- Fixed core of a drone's outrunner motor: it holds stator and bearings and stands on the arm's mount. Yearly need 1,200.
- Datum: the mounting face, z = 0, with z up.
- Mount: four M3 screws from below on a 25 mm circle, reaching z = 5. A 12.5 mm hole in the middle clears the shaft's 11 mm clip.
- Stator: 17 mm bore, 8 mm high, from z = 9 to 17. Its coils hang down to z = 6.5, from a radius of 13 mm outward.
- Two bearings 6 x 13 x 5 mm. The rotor's hub meets the upper inner ring at z = 19, and the clip pulls up on the lower one.
- The rotor is 56 mm across, with its lower edge at z = 8.
- Thrust 27 N upward, torque up to 0.7 N m.
- Cooling air comes from below, with rain.

Stator and both bearings must share one axis, so the base is turned from 6061-T6, then milled and anodised.

The bearings sit in 12.99 mm seats at the two ends, 14 mm apart between centres. An 11.5 mm bore between them leaves a shoulder for each outer ring and clears the inner rings. The lower shoulder takes the thrust.

The hub is 20 mm up to z = 9, where a step sets the stator's height. Above it a 16.96 mm seat centres the stator, with 2 mm of wall round the upper bearing.

The flange is 46 x 4.5 mm. That gives the M3 screws 4.5 mm of thread and stays 2 mm under the coils. A torque of 0.7 N m puts 0.7 / (4 x 0.0125) = 14 N sideways on each screw.

Four curved slots, 7 mm wide, lie between the screws and bring air up to the coils.

The model, in FreeCAD:

```python
"""Motor base. Heights here count from the arm's axis, so the mounting face, the brief's z = 0, lies at z = 6."""

import math
import FreeCAD as App
import Part
from FreeCAD import Vector


def sin(angle):
    return math.sin(math.radians(angle))


def cos(angle):
    return math.cos(math.radians(angle))


LEAD = 0.5  # lead-in chamfer
MOUNT_Z = 3
MOUNT_T = 3
MOTOR_Z = MOUNT_Z + MOUNT_T
MOTOR_BOLT_R, BOLTS, BOLT_ANGLE = 12.5, 4, 45  # four M3 on a 25 circle
BASE_D, BASE_T, BASE_HUB_D, BASE_TOP = 46, 4.5, 20, 25
COOLING_R, COOLING_W, COOLING_ARC = 17.5, 7, 40
BEARING_D = 13
BEARING_W = 5
BEARING_ZS = (MOTOR_Z, BASE_TOP - BEARING_W)  # the lower one lies flush, so the clip goes on sideways clear of the base
BASE_BORE, BEARING_PRESS = 11.5, 0.01  # N7
BEARING_SEAT = BEARING_D - BEARING_PRESS
STATOR_BORE = 17
STATOR_Z = 15


def outline(points):
    """The half section of a round piece."""
    corners = [Vector(x, 0, z) for x, z in points]
    return Part.Face(Part.makePolygon(corners + corners[:1]))


def circle_of(radius, count=BOLTS, start=BOLT_ANGLE):
    return [(radius * cos(start + 360 * k / count), radius * sin(start + 360 * k / count)) for k in range(count)]


def cooling_slots():
    def at(radius, angle, along=0):
        """The point at a radius and angle, moved along the tangent."""
        return Vector(radius * cos(angle) - along * sin(angle), radius * sin(angle) + along * cos(angle), MOTOR_Z)

    inner, outer = COOLING_R - COOLING_W / 2, COOLING_R + COOLING_W / 2
    slots = []
    for k in range(BOLTS):
        middle = 360 / BOLTS * k
        start, end = middle - COOLING_ARC / 2, middle + COOLING_ARC / 2
        arcs = [
            Part.Arc(at(outer, start), at(outer, middle), at(outer, end)),
            Part.Arc(at(outer, end), at(COOLING_R, end, COOLING_W / 2), at(inner, end)),
            Part.Arc(at(inner, end), at(inner, middle), at(inner, start)),
            Part.Arc(at(inner, start), at(COOLING_R, start, -COOLING_W / 2), at(outer, start)),
        ]
        face = Part.Face(Part.Wire([arc.toShape() for arc in arcs]))
        slots.append(face.extrude(Vector(0, 0, BASE_T)))
    return slots


STATOR_SEAT_D = STATOR_BORE - 0.04
BASE_OUTSIDE = [(BASE_D / 2, MOTOR_Z), (BASE_D / 2, MOTOR_Z + BASE_T), (BASE_HUB_D / 2, MOTOR_Z + BASE_T), (BASE_HUB_D / 2, STATOR_Z),
                (STATOR_SEAT_D / 2, STATOR_Z), (STATOR_SEAT_D / 2, BASE_TOP - LEAD), (STATOR_SEAT_D / 2 - LEAD, BASE_TOP)]
BASE_INSIDE = [(BEARING_SEAT / 2 + 0.3, BASE_TOP), (BEARING_SEAT / 2, BASE_TOP - 0.3), (BEARING_SEAT / 2, BEARING_ZS[1]), (BASE_BORE / 2, BEARING_ZS[1]),
               (BASE_BORE / 2, BEARING_ZS[0] + BEARING_W), (BEARING_SEAT / 2, BEARING_ZS[0] + BEARING_W), (BEARING_SEAT / 2, MOTOR_Z + LEAD), (BEARING_SEAT / 2 + LEAD, MOTOR_Z)]

base = outline(BASE_OUTSIDE + BASE_INSIDE).revolve(Vector(0, 0, 0), Vector(0, 0, 1), 360)
bolt_holes = [Part.makeCylinder(3 / 2, BASE_T, Vector(x, y, MOTOR_Z)) for x, y in circle_of(MOTOR_BOLT_R)]
base = base.cut(cooling_slots() + bolt_holes)

result = base
Part.show(result)
```
